Two 29 mm cylinder bores, side by side at ±15.5 mm, end in the outer face of a gripper's jaw and need one closure that holds 8 bar and lets air pass between them. Taking the point midway between the bores on that face as datum, the jaw offers an oval recess 61 x 30 mm and 5.2 mm deep, and M4 threads at (±27, ±14.2); with the jaw closed, two pistons stop against the part 5 mm inside the face with up to 2,634 N in all (a pinion ties three jaws of 878 N each, and one may stop first), while their 13 mm nuts and rod ends stand up to 5 mm further out. The channel round it is 69 mm wide with its roof 20.1 mm above the datum, the jaw's finger pad begins 18.1 mm below and ends 6 mm out, with a 0.5 mm radius in the corner, and service must be able to pull the part off its seal. Yearly need: 600.

Pressure on the oval recess gives 1,637 mm² × 0.8 MPa = 1,310 N, but the piston stop sets the load: 2,634 N, or 659 N on each M4 screw. Aluminium 6061 is enough, milled from two sides and black anodised.

The plate is 67 x 37.6 mm and 6 mm thick, so it ends flush with the finger pad. An oval spigot 5 mm long enters the recess with 0.1 mm of play. It carries one O-ring in a groove 2 mm wide and 1.15 mm deep, so a single seal closes both bores.

A slot 17 mm wide and 6 mm deep crosses the spigot's end. It joins the two chambers and makes room for the nuts, which measure 15 mm over their corners. The rod ends stop 1 mm short of its floor, and the pistons bear on the metal round it.

Screw heads sit in wells 4.1 mm deep. A blind M4 thread in the outer face takes one of the cap's own screws to draw it off.

CAD program (build123d, mm):

```python
"""End cap. z = 0 is the face that lies on the jaw; the spigot points to -z."""

from collections import namedtuple
from math import radians, tan
from build123d import *

Tap = namedtuple("Tap", "d pitch depth drilled")
BREAK = 0.3  # chamfer of small holes and edges
POINT = 140  # drill point angle
QUENCH_R = 0.5  # chamfer of the plate's lower edges; clears the radius in the jaw's corner
BORE_Y = 15.5
CAP_T = 6
SPIGOT_L = 5
OVAL_W = 30
STATIC_W = 2
STATIC_H = 1.15
CAP_W = 67
CAP_BELOW = 18
CAP_ABOVE = 19.6
CAP_EDGE = 1.5
CAP_SCREW_Y, CAP_SCREW_Z, CAP_WELL_H = 27, 14.2, 4.1
PULLER_AT, PULLER_TAP = (0, 12.5), Tap(4, 0.7, 4.5, 5.6)  # takes one of the cap's screws to draw it off its seal
SPIGOT_PLAY, CROSSWAY_W, CROSSWAY_H = 0.1, 17, 6
CLEAR = {3: 3.4, 4: 4.5, 5: 5.5, 6: 6.6}
WELL = {3: 6.5, 4: 8, 5: 9.5}
CAP_SCREWS = [(i * CAP_SCREW_Y, k * CAP_SCREW_Z) for i in (-1, 1) for k in (-1, 1)]


def spun(profile):
    """The solid that a closed profile of (radius, z) sweeps about z."""
    with BuildPart() as solid:
        with BuildSketch(Plane.XZ):
            Polygon(*profile, align=None)
        revolve(axis=Axis.Z)
    return solid.part


def point_length(d):
    return d / 2 / tan(radians(POINT / 2))


def tap_drill(tap):
    return round(tap.d - tap.pitch, 1)


def tapped(tap):
    """A blind thread from z = 0 downward, and the core hole under it."""
    core = tap_drill(tap)
    return spun([(0, 0), (tap.d / 2, 0), (tap.d / 2, -tap.depth), (core / 2, -tap.depth),
                 (core / 2, -tap.drilled), (0, -tap.drilled - point_length(core))])


def from_above(points, z):
    return [Pos(x, y, z) for x, y in points]


def cut(cutter, places):
    with Locations(*places):
        add(cutter, mode=Mode.SUBTRACT)


def cap_outline():
    with BuildSketch() as shape:
        with Locations((0, -CAP_BELOW)):
            Rectangle(CAP_W, CAP_BELOW + CAP_ABOVE, align=(Align.CENTER, Align.MIN))
    return shape.sketch


def cap_wells():
    """Wells for the screw heads; the lower two run out at the cap's edge."""
    with BuildSketch() as shape:
        for x, y in CAP_SCREWS:
            if y > 0:
                with Locations((x, y)):
                    Circle(WELL[4] / 2)
            else:
                with Locations((x, y - WELL[4] / 2)):
                    SlotCenterToCenter(WELL[4], WELL[4], rotation=90)
    return shape.sketch


width = OVAL_W - SPIGOT_PLAY
with BuildPart() as cap:
    extrude(cap_outline(), CAP_T)
    chamfer(cap.edges().filter_by(Axis.Y).group_by(Axis.Z)[-1], CAP_EDGE)
    chamfer(cap.edges().filter_by(Axis.X).group_by(Axis.Y)[0], QUENCH_R)
    with BuildSketch():
        SlotCenterToCenter(2 * BORE_Y, width)
    extrude(amount=-SPIGOT_L)
    chamfer(cap.edges().group_by(Axis.Z)[0], BREAK)
    with BuildSketch(Plane.XY.offset(-SPIGOT_L / 2)):
        SlotCenterToCenter(2 * BORE_Y, OVAL_W)
        SlotCenterToCenter(2 * BORE_Y, width - 2 * STATIC_H, mode=Mode.SUBTRACT)
    extrude(amount=STATIC_W / 2, both=True, mode=Mode.SUBTRACT)
    # Joins the two opening chambers, and takes the piston nuts when the jaw is closed
    with BuildSketch(Plane.XY.offset(-SPIGOT_L)):
        SlotCenterToCenter(2 * BORE_Y, CROSSWAY_W)
    extrude(amount=CROSSWAY_H, mode=Mode.SUBTRACT)
    with BuildSketch(Plane.XY.offset(CAP_T)):
        add(cap_wells())
    extrude(amount=-CAP_WELL_H, mode=Mode.SUBTRACT)
    with Locations(*CAP_SCREWS):
        Hole(CLEAR[4] / 2)
    cut(tapped(PULLER_TAP), from_above([PULLER_AT], CAP_T))

result = cap.part
```
